A glass tube, upright on a robot's head, lets two liquid layers settle. Please design the plug that closes its lower end and drains it, the lower layer first and with as little left behind as possible.

Datum: the glass's lower end face. The glass is 34 mm outside and 30 mm inside, with a bevelled edge. From below comes a steel neck with a 1/4-28 thread on its top 11 mm, ending 3 mm under the datum. It carries the chamber. Through it runs a 3.2 mm tube that ends level with the datum, with a ferrule 5 mm across and 3 mm long on it. The neck presses the ferrule upward, and it must seal there.

Liquids are water, ethyl acetate and tetrahydrofuran, at 0.2 bar. The plug must come out for cleaning. 40 a year.

Everything here is wetted by strong solvents, so the plug is PTFE, turned from bar. The pressure pushes it down with 0.02 MPa x 707 mm² = 14 N, which the neck's thread takes.

A spigot 29.8 mm across goes 12 mm into the glass. Its groove is 26.6 mm across and 2.8 mm wide, for an O-ring with a 2 mm cord. The 1.7 mm left to the glass squeezes the ring by 15 %. The ring must be FFKM, as ethyl acetate and tetrahydrofuran swell the usual rubbers, FKM among them. The glass stands on a shoulder as wide as itself.

The top is a 118 degree funnel, turned out to the spigot's edge, 28.8 mm across, which leads to a 2.5 mm bore. A funnel left by a 25 mm drill would have a flat rim about 2 mm wide round it, which can hold a film. The groove starts 6.5 mm above the datum, so the gap between spigot and glass keeps about 0.05 mL above it. With the groove 4 mm lower, it would keep about 0.09 mL. 1.7 mm of PTFE stands between groove and cone.

Below, a 12 mm foot has the 1/4-28 port. Its floor is flat and level with the datum, so the ferrule seals on it right at the tube's end.

The model, in CadQuery:

```python
"""Chamber outlet."""

import cadquery as cq

PITCH = {3: 0.5, 4: 0.7, 5: 0.8, 6: 1, 6.35: 0.907, 10: 1.5, 12: 1.75, 16: 1.5}  # 6.35 is the 1/4-28 UNF fluid port
GLASS_D = 34
GLASS_BORE = 30
SPIGOT_PLAY = 0.2
OUTLET_FOOT = 12
OUTLET_SPIGOT = 12
GROOVE_D = 26.6
GROOVE_W = 2.8
BORE = 2.5
PORT = 6.35
PORT_DEEP = 8
OUTLET_PORT = 12


def drill_point(d, bore):
    """Depth of the cone that a 118 degree drill leaves round a smaller hole."""
    return round(0.3 * (d - bore), 1)


def sealed_spigot(root, way, length, near=2.5):
    """From the glass's end face along the spigot, past the O-ring's groove, to its lead-in."""
    r, groove = (GLASS_BORE - SPIGOT_PLAY) / 2, GROOVE_D / 2
    return [(a, root + way * b) for a, b in ((r, 0), (r, near), (groove, near), (groove, near + GROOVE_W), (r, near + GROOVE_W), (r, length - 1), (r - 0.5, length))]


def tap_depth(floor):
    return round(floor - 1.65 * PITCH[PORT], 1)


def port(mouth, way, floor=PORT_DEEP):
    """A tapped port with a flat floor in the end of a through bore."""
    core, depth = round(PORT - PITCH[PORT], 1) / 2, tap_depth(floor)
    return [(a, mouth + way * b) for a, b in ((BORE / 2, floor), (core, floor), (core, depth), (PORT / 2, depth), (PORT / 2, 0))]


FUNNEL_D = GLASS_BORE - SPIGOT_PLAY - 1  # turned out to the end of the spigot's lead-in, as a flat rim would hold a film
OUTLET_GROOVE = 6.5  # the groove starts so far up the spigot, so that the gap above it keeps little
OUTLET_SECTION = [*port(-OUTLET_FOOT, 1, OUTLET_PORT), (GLASS_D / 2 - 1, -OUTLET_FOOT), (GLASS_D / 2, 1 - OUTLET_FOOT), (GLASS_D / 2, 0), *sealed_spigot(0, 1, OUTLET_SPIGOT, OUTLET_GROOVE), (BORE / 2, OUTLET_SPIGOT - drill_point(FUNNEL_D, BORE))]
half_section = OUTLET_SECTION

piece = cq.Workplane("XZ").polyline(half_section).close().revolve(360, (0, 0, 0), (0, 1, 0))

result = piece
```
